Two upright plates carry the bridge of a clamping fixture above its seat. One design should serve left and right. Datum: the middle of the bottom edge, on the inner face.

- Foot plate below: M8 screws from underneath at y = ±35 mm and 8 mm dowels at y = ±15 mm, all 10 mm from the inner face.
- Seat plate, 20 mm thick and 130 mm deep, butts against the inner face with its middle 76 mm up. Its end has M8 threads at y = ±42 mm and 8 mm dowels at ±18 mm.
- Two gussets, 16 mm thick, stand against the outer face at y = ±57 mm, with M6 threads 22 and 47 mm up.
- Bridge underside at 327 mm, with M10 screws at y = -45, 0 and 45 mm, 10 mm from the inner face.
- Two 6 mm air tubes cross the plate at about 42 and 245 mm.
- Lift from clamps and marker: 1.2 kN per plate.
- Four a year.

The load hardly matters: even beside a 50 mm window, 80 x 20 mm of steel carries 1.2 kN at 0.75 MPa. What counts is that the seat and bridge stay square, and that the edges can take threads. A 20 mm plate leaves 5 mm on each side of an M10 thread. I mill it all round from C45, 130 mm deep like the seat, and blacken it.

Gusset screws are sunk into the inner face and seat screws into the outer one, so no heads stand out. The dowel holes are reamed together with the seat and foot plates, which makes the pitch between separate pieces unimportant.

The tubes pass through a 32 mm window at 42 mm, which fits under the seat, and a 50 mm one at 248 mm. A third window of 50 mm lies between them. Every hole is symmetrical front to back, so the same plate turned round serves the other side.

CAD program (FreeCAD, mm):

```python
"""Side plate."""

import FreeCAD as App
import Part
from FreeCAD import Vector

UP = Vector(0, 0, 1)
DOWN = Vector(0, 0, -1)
LEFT = Vector(-1, 0, 0)
RIGHT = Vector(1, 0, 0)
BOTH = (-1, 1)
PITCH = {4: 0.7, 5: 0.8, 6: 1, 8: 1.25, 10: 1.5, 16: 2}
CLEAR = {4: 4.5, 5: 5.5, 6: 6.6, 8: 9, 10: 11, 16: 17}
SINK = {5: 10, 6: 11, 8: 14.5, 10: 17.5}
DOWEL_D = 8
DOWEL_SEAT = 13
TUBE = 50
TOP_Z = 685
STAND_TOP = TOP_Z + TUBE / 2
PAD_T = 25
TABLE_T = 25
TABLE_Z = STAND_TOP + PAD_T + TABLE_T
FIXTURE_D = 130
RISER_H = 100
FOOT_T = 20
FOOT_DOWEL_Y = 15
GUSSET_T = 16
GUSSET_SCREW_Z = (22, 47)
SIDE_T, SIDE_H, SIDE_SCREW_Y = 20, 327, 35
WINDOWS = ((42, 32), (148, 50), (248, 50))  # height in the side plate, diameter
SEAT_T, SEAT_Z, SEAT_SCREW_Y, SEAT_DOWEL_Y = 20, 966, 42, 18
BRIDGE_SCREW_Y = (-45, 0, 45)
SIDE_Z = TABLE_Z + RISER_H + FOOT_T
GUSSET_Y = (FIXTURE_D - GUSSET_T) / 2


def drill(shape, points, out, d, depth):
    """Holes into the face that looks along out."""
    for p in points:
        shape = shape.cut(Part.makeCylinder(d / 2, depth, Vector(*p), out * -1))
    return shape


def tap(shape, points, out, d, depth):
    """Blind threads, with the core hole four pitches deeper."""
    pitch = PITCH[d]
    shape = drill(shape, points, out, d, depth)
    return drill(shape, points, out, d - pitch, depth + 4 * pitch)


def counterbore(shape, points, out, size, through):
    shape = drill(shape, points, out, CLEAR[size], through)
    return drill(shape, points, out, SINK[size], size + 1)


def at_z(points, z):
    return [(x, y, z) for x, y in points]


SIDE_SCREWS = [(SIDE_T / 2, s * SIDE_SCREW_Y) for s in BOTH]
FOOT_DOWELS = [(SIDE_T / 2, s * FOOT_DOWEL_Y) for s in BOTH]
SEAT_DOWELS = [(0, s * SEAT_DOWEL_Y, SEAT_Z - SEAT_T / 2 - SIDE_Z) for s in BOTH]

seat = SEAT_Z - SEAT_T / 2 - SIDE_Z
part = Part.makeBox(SIDE_T, FIXTURE_D, SIDE_H, Vector(0, -FIXTURE_D / 2, 0))
for z, d in WINDOWS:
    part = drill(part, [(0, 0, z)], LEFT, d, SIDE_T)
part = counterbore(part, [(0, s * GUSSET_Y, z) for s in BOTH for z in GUSSET_SCREW_Z], LEFT, 6, SIDE_T)
part = counterbore(part, [(SIDE_T, s * SEAT_SCREW_Y, seat) for s in BOTH], RIGHT, 8, SIDE_T)
part = drill(part, SEAT_DOWELS, LEFT, DOWEL_D, SIDE_T)
part = tap(part, at_z(SIDE_SCREWS, 0), DOWN, 8, 17)
part = drill(part, at_z(FOOT_DOWELS, 0), DOWN, DOWEL_D, DOWEL_SEAT + 2)
part = tap(part, [(SIDE_T / 2, y, SIDE_H) for y in BRIDGE_SCREW_Y], UP, 10, 21)

result = part.removeSplitter()
Part.show(result)
```
